This is one half of the shoe on which a crop-spraying drone stands. The shoe is split on the plane through the leg's axis and the level fore-and-aft line; yours is the half on the −x side, and the opposite half bolts against it.

Measure from a point on the leg's axis 19 mm above the ground. The leg is a 30 mm tube with a 1.5 mm wall, leaning 24° from upright and 74.7° from the fore-and-aft line. Its end is 24 mm up the axis. M5 bolts cross at 37 and 80 mm up, along x, with a grip of 38 mm over both halves.

Standing loaded, each shoe carries 250 N. It must slide over stubble and not dig into soft soil. 16,000 halves a year.

To slide and to spread the load, the foot ends in a level skid, 38 mm in diameter and 104 mm long, with rounded ends. Its axis passes through the datum, so its underside just meets the ground. The skid reaches 62 mm to one side of the leg and 42 mm to the other.

The part is moulded in PA6-GF30. The split lets the skid be hollow, with a 3.2 mm wall, because the core leaves through the open joint face. A solid skid of this diameter would sink and cool slowly.

A sleeve runs 93 mm up the leg, with a wall of about 3 mm. Inside, a ledge at 24 mm takes the tube's end: 250 N × cos 24° over the tube's 134 mm² is 1.7 MPa, so the bolts needn't carry the weight. They clamp instead: the joint face stands 0.15 mm back from the split plane. Bosses give the bolts flat seats, 11 mm across, at 19 mm.

The model, in CadQuery:

```python
"""Foot half B. The origin is the datum, z runs up the leg and x along the bolts, so the level skid lies 15.3° off y here; its short end is toward +y."""

import math
import cadquery as cq

BOLT_HOLE = 5.2
RAIL_Z = 472
RAIL_H = 40
END_RAIL = (130, 202)
LEG_TOP, LEG_FOOT = (109, END_RAIL[1], RAIL_Z - RAIL_H / 2), (256, 327, 19)
LEG = (30, 1.5)
LEG_RUN = (8, 450)
FOOT_D, FOOT_SLEEVE, FOOT_BOLTS, SKID_ENDS = 38, 93, (80, 37), (-62, 42)


def outline(corners):
    """A sketch through corners (u, v) or (u, v, radius)."""
    points = [c[:2] for c in corners]
    sketch = cq.Sketch().polygon([*points, points[0]])
    for u, v, radius in (c for c in corners if len(c) > 2):
        sketch = sketch.vertices(cq.selectors.NearestToPointSelector((u, v, 0))).fillet(radius).reset()
    return sketch


def turned(profile, plane="XZ"):
    """Revolves a profile of (radius, place along the axis) or (radius, place, corner radius)."""
    return cq.Workplane(plane).placeSketch(outline(profile)).revolve(360, (0, 0, 0), (0, 1, 0))


LEG_WAY = cq.Vector(*LEG_TOP) - cq.Vector(*LEG_FOOT)
LEG_RAKE = 90 - math.degrees(LEG_WAY.getAngle(cq.Vector(0, -1, 0)))  # of the skid, from square to the leg
BOLT_SEAT = 19
SHELL_GAP = 0.3  # between the shoe's two halves, so that their bolts clamp the tube
FOOT_WALL, FOOT_SEAT = 3.2, LEG_WAY.Length - LEG_RUN[1]


def skid(inset):
    r, toe, heel = FOOT_D / 2 - inset, SKID_ENDS[0] + inset, SKID_ENDS[1] - inset
    body = turned([(0, toe), (r, toe + r / 8, 8 - inset), (r, heel - r / 8, 10 - inset), (0, heel)], "XY")
    return body.rotate((0, 0, 0), (1, 0, 0), LEG_RAKE)


def foot_hollow():
    hollow = turned([(0, FOOT_SLEEVE), (LEG[0] / 2, FOOT_SLEEVE), (LEG[0] / 2, FOOT_SEAT), (13.4, FOOT_SEAT - 0.2), (13, -2), (0, -2)])
    return hollow.union(skid(FOOT_WALL))


r = FOOT_D / 2
shoe = turned([(0, 0), (r - 3, 0), (r - 1.2, FOOT_SEAT), (r - 0.8, FOOT_SLEEVE - 0.6, 1), (LEG[0] / 2 - 1, FOOT_SLEEVE), (0, FOOT_SLEEVE)])
bosses = (
    cq.Workplane("ZY", origin=(-12, 0, 0))
    .pushPoints([(z, 0) for z in FOOT_BOLTS])
    .circle(12 / 2)
    .extrude(BOLT_SEAT - 12, taper=4)
)
bolt_holes = (
    cq.Workplane("YZ")
    .pushPoints([(0, z) for z in FOOT_BOLTS])
    .circle(BOLT_HOLE / 2)
    .extrude(FOOT_D, both=True)
)
half = cq.Workplane("YZ", origin=(-SHELL_GAP / 2, 0, 0)).rect(400, 400).extrude(-FOOT_D)

result = shoe.union(skid(0)).union(bosses).cut(foot_hollow()).cut(bolt_holes).intersect(half)
```
